A soft pouch cell in a small drone must be held still and kept off hard edges by two identical pads, one below it and one above, which makes 400,000 a year. The pouch is 20 mm wide, 25 mm long and 7.5 mm thick, with long edges rounded to 1.8 mm, and may sit up to 0.5 mm either way along its length. It lies between a plastic floor and a circuit board 9.7 mm above it, whose underside has solder joints; the board must not squeeze the cell.

The height decides the thickness: 9.7 − 7.5 leaves 2.2 mm for two pads. At 1 mm each, 0.2 mm stays free and the board doesn't press on the cell.

I use double-sided foam tape. The lower pad sticks the cell to the floor. The upper one sticks to the cell and keeps its outer liner, so the board lifts off for service, while the foam keeps solder joints away from the foil.

Between its rounded edges the pouch is flat over 16.4 mm, so the pad is 16 mm wide. It is 26 mm long, which covers the 25 mm pouch and its play at both ends. The corners have a 1 mm radius. A plain outline like this is cut from the roll on a steel-rule die, at very little cost in tooling.

CAD program (CadQuery, mm):

```python
"""Cell pad."""

import cadquery as cq

POUCH_L = 25
CELL_PLAY = 0.5
PAD_W, PAD_L, PAD_T = 16, POUCH_L + 2 * CELL_PLAY, 1  # one under the cell, and one on it that keeps the board's solder joints away
FOAM_CORNER = 1

pad = (
    cq.Workplane("XY")
    .rect(PAD_W, PAD_L)
    .extrude(PAD_T)
    .edges("|Z")
    .fillet(FOAM_CORNER)
)

result = pad
```
